This piece closes the underside of a servo and takes heat from its power transistors. Measure everything downward from the joint face, with x from the middle of the 40 x 20 mm body. The body's corners are rounded to 4 mm at the -x end and bevelled by 2 mm at the +x end.

The middle case has a lip of 37.56 x 17.56 mm, 2.1 mm deep, its corners cut off inside the screws. A rubber ring of 0.5 mm cord lies round it. At the -x end a notch 7 mm wide, for the lead's rubber strain relief, breaks the lip and is open at the joint; this piece closes it and squeezes the rubber, which is 0.3 mm higher than the notch. The circuit board, 37.2 x 17.2 mm with its corners cut like the lip's, sits from 2.1 to 3.1 mm, and solder pins reach down to 4.3 mm. The transistors' faces are at 4.0 mm, around x 9.65; a soft thermal pad under them works at 1.2 mm thick.

Four M2 x 28 screws with heads 3.8 across and 2 high stand at x -17.2 and 17.5, y ±7.6. Their threads begin 18.2 mm above the joint, are 6.2 mm deep and need at least 5 mm of screw. Nothing may reach below 8 mm.

No shaft bears on this piece. It meets dust and splashes. We build 5,000 a year.

Heat has to cross the floor, so the cover is aluminium 6061-T6. It is milled, as 5,000 a year hardly repays a casting die.

The pad fixes the floor: its inner face lies 4.0 + 1.2 = 5.2 mm below the joint. With 1.3 mm of metal under it the cover is 6.5 mm high, and the longest pins stay 0.9 mm clear.

The screw heads sink into recesses 4 mm wide and 2.2 mm deep, open toward the corners. They bear 4.3 mm below the joint, which leaves 28 - 18.2 - 4.3 = 5.5 mm of screw in the thread.

Since no bearing depends on this joint, the room has 0.07 mm of play a side on the lip and goes on easily. A step 0.55 mm wide and 0.4 mm deep squeezes the 0.5 mm ring by 20%. Lower down the room narrows to a well, which keeps metal between it and both the screw recesses and the 1.8 mm bottom chamfer.

The model, in FreeCAD:

```python
"""Bottom cover. Here z runs upward from its underside; the joint face lies at z = 6.5."""

import math
import FreeCAD as App
import Part
from FreeCAD import Vector

BODY_L, BODY_W = 40, 20
COVER_H = 6.5
NEAR_R = 4
FAR_BEVEL = 2
COVER_CHAMFER = 1.8
SCREW_NEAR_X, SCREW_FAR_X, SCREW_Y = -17.2, 17.5, 7.6
RECESS_W, RECESS_DEPTH, RECESS_RUN = 4, 2.2, 4
CASE_SCREWS = [(x, y) for x in (SCREW_NEAR_X, SCREW_FAR_X) for y in (-SCREW_Y, SCREW_Y)]
WALL, ROOM_R, SCREW_LAND = 1.2, 3.6, 2.05  # the room: wall, corner radius, distance from the screws
COVER_PLAY = 0.05
SEAL_GROOVE_W = 0.6
SEAL_GROOVE_DEPTH = 0.4
CASE_HOLE_D = 2.2
COVER_FLOOR, COVER_LEDGE, WELL_INSET, WELL_R = 1.3, 3, 1.2, 3  # the cover's well clears chamfer and recesses


def rounded(corners, z=0):
    """A flat outline at height z from its corners (x, y, radius), counter-clockwise."""
    points = [Vector(x, y, z) for x, y, _ in corners]
    bends = []
    for i, (_, _, radius) in enumerate(corners):
        corner = points[i]
        if radius > 0:
            before = (points[i - 1] - corner).normalize()
            after = (points[(i + 1) % len(points)] - corner).normalize()
            half = before.getAngle(after) / 2
            reach = radius / math.tan(half)
            middle = corner + (before + after).normalize() * (radius / math.sin(half) - radius)
            bends.append((corner + before * reach, middle, corner + after * reach))
        else:
            bends.append((corner,))
    edges = []
    for i, bend in enumerate(bends):
        edges.append(Part.LineSegment(bends[i - 1][-1], bend[0]).toShape())
        if len(bend) == 3:
            edges.append(Part.Arc(*bend).toShape())
    return Part.Face(Part.Wire(edges))


def both_sides(half):
    """The corners on the -y side, from -x to +x, and their mirror images."""
    return half + [(x, -y, radius) for x, y, radius in reversed(half)]


def body_plan(inset=0):
    """The body's outline: round corners at the -x end, bevels at the +x end."""
    x, y = BODY_L / 2 - inset, BODY_W / 2 - inset
    bevel = FAR_BEVEL - inset * (2 - math.sqrt(2))
    return both_sides([(-x, -y, NEAR_R - inset), (x - bevel, -y, 0), (x, bevel - y, 0)])


def room_plan(inset=0, radius=None):
    """The sealed room, which passes inside the four case screws."""
    x, y = BODY_L / 2 - WALL - inset, BODY_W / 2 - WALL - inset
    near, far = (abs(screw) + SCREW_Y - (SCREW_LAND + inset) * math.sqrt(2) for screw in (SCREW_NEAR_X, SCREW_FAR_X))
    r = ROOM_R - inset if radius is None else radius
    return both_sides([(-x, x - near, r), (y - near, -y, r), (far - y, -y, r), (x, x - far, r)])


cover = rounded(body_plan()).extrude(Vector(0, 0, COVER_H))
cover = cover.makeChamfer(COVER_CHAMFER, [e for e in cover.Edges if e.CenterOfMass.z < 0.01])

# recesses of the screw heads, open toward the corners
r = RECESS_W / 2
arc = Part.Arc(Vector(0, r, 0), Vector(-r, 0, 0), Vector(0, -r, 0)).toShape()
sides = Part.makePolygon([Vector(0, -r, 0), Vector(RECESS_RUN, -r, 0), Vector(RECESS_RUN, r, 0), Vector(0, r, 0)])
recess = Part.Face(Part.Wire([arc] + sides.Edges)).extrude(Vector(0, 0, RECESS_DEPTH))
for x, y in CASE_SCREWS:
    way = math.atan2(math.copysign(1, y), math.copysign(1, x))
    place = App.Placement(Vector(x, y, 0), App.Rotation(Vector(0, 0, 1), math.degrees(way)))
    cover = cover.cut(recess.transformed(place.toMatrix()))

# screw holes
for x, y in CASE_SCREWS:
    cover = cover.cut(Part.makeCylinder(CASE_HOLE_D / 2, COVER_H, Vector(x, y, 0)))

# step for the case seal, room for the board, well for the parts under it
cover = cover.cut(rounded(room_plan(-SEAL_GROOVE_W), COVER_H).extrude(Vector(0, 0, -SEAL_GROOVE_DEPTH)))
cover = cover.cut(rounded(room_plan(-COVER_PLAY), COVER_LEDGE).extrude(Vector(0, 0, COVER_H)))
cover = cover.cut(rounded(room_plan(WELL_INSET, WELL_R), COVER_FLOOR).extrude(Vector(0, 0, COVER_H)))

result = cover.removeSplitter()
Part.show(result)
```
